This shaft carries a stepper motor's rotor and grips a replaceable lead screw at its front end. Distances are from the motor's mounting face, rearward.

- Bearings: 6 mm bore, inner rings 8.2 mm across, from 2.5 to 7.5 mm and from 24.5 to 29.5 mm. A preload squeezes their outer rings toward each other, so each inner ring needs a shoulder on its side toward the rotor.
- Rotor: 7 H6 bore, 14.5 mm long, from 9.0 to 23.5 mm, pressed on from the rear. It must run true within 0.01 mm.
- Lead screw end: a cone from 4.6 mm across at 1.5 mm to 3 mm at 6.5 mm, then an M3 tip 5.5 mm long.
- To tighten the screw with 0.5 N m, a fitter turns the shaft from behind, through an 8 mm hole in a cover that ends at 31.5 mm.
- Thrust 56 N either way; torque 0.07 N m.
- 600 a year.

Screw, rotor and bearings must share one axis. So cone, thread, collar, rotor seat and both journals are turned in one chucking from 303 stainless; seat and journals are then ground.

The journals are 6.005 mm, a light press in the bearings, and the rotor's seat is 7.015 mm. Between front bearing and rotor stands a collar, 8.2 mm across and 1.5 long. It is the bearing's shoulder on one side and the rotor's stop on the other, and matches the inner ring so it stays clear of the outer one. The step down behind the rotor's seat is the rear bearing's shoulder.

The bore opens with the 5 mm long cone, then an M3 thread that runs 1 mm beyond the screw's tip, so the cone always seats first. At its mouth, where the outside is chamfered, 0.4 mm of wall is left, the thinnest place. The rear half stays solid and ends in a slot, 1 mm wide and 0.8 deep, for a screwdriver.

CAD program (CadQuery, mm):

```python
"""Hollow shaft."""

import cadquery as cq

LEAD_IN = 0.3
M2, M2_5, M3 = 2, 2.5, 3
PITCH = {M2: 0.4, M2_5: 0.45, M3: 0.5}
CONE_D = 4.6
CONE_L = 5
FRONT_L = 7.5
STACK_L = 17.5
BEARING_BORE = 6
BEARING_W = 5
INNER_RING_D = 8.2
BEARINGS_Z = (2.5, 24.5)
ROTOR_BORE = 7
CUP_L = 7
CUP_GAP = 0.5
SHAFT_Z, SHAFT_END = 1.5, 30.8
JOURNAL_D, SHAFT_D = BEARING_BORE + 0.005, ROTOR_BORE + 0.015  # ground: journals k5, rotor's seat for a light press in its 7 H6
SHAFT_TAP, SHAFT_HOLE = 11.5, 14
SHAFT_SLOT, SHAFT_SLOT_DEPTH = 1, 0.8  # a screwdriver turns the shaft onto the lead screw's tip
SHOULDERS_Z = (BEARINGS_Z[0] + BEARING_W, BEARINGS_Z[1])
ROTOR_Z = FRONT_L + STACK_L / 2
COLLAR_Z = ROTOR_Z - CUP_GAP / 2 - CUP_L


def turned(points):
    """A body of revolution about z, from its (radius, z) corners."""
    return cq.Workplane("XZ").polyline(points).close().revolve(360, (0, 0, 0), (0, 1, 0))


def shaft_outline():
    """(radius, z) along the hollow shaft's outside, from its nose at z = 0."""
    journal, collar, seat = JOURNAL_D / 2, INNER_RING_D / 2, SHAFT_D / 2
    front, rear, stop, end = (z - SHAFT_Z for z in (*SHOULDERS_Z, COLLAR_Z, SHAFT_END))
    return [(journal - LEAD_IN, 0), (journal, LEAD_IN), (journal, front), (collar, front), (collar, stop), (seat, stop),
            (seat, rear - LEAD_IN), (seat - 0.1, rear), (journal, rear), (journal, end - LEAD_IN), (journal - LEAD_IN, end)]


# The collar is the front bearing's shoulder and the rotor's stop; the press, 6 kN at most, is backed up on it
end, core = SHAFT_END - SHAFT_Z, (M3 - PITCH[M3]) / 2
bore = turned([(0, 0), (CONE_D / 2, 0), (M3 / 2, CONE_L), (M3 / 2, SHAFT_TAP), (core, SHAFT_TAP), (core, SHAFT_HOLE), (0, SHAFT_HOLE + 0.6 * core)])
slot = cq.Workplane("XY", origin=(0, 0, end)).rect(SHAFT_D, SHAFT_SLOT).extrude(-SHAFT_SLOT_DEPTH)
shaft = turned([(0, 0), *shaft_outline(), (0, end)]).cut(bore).cut(slot)

result = shaft
```
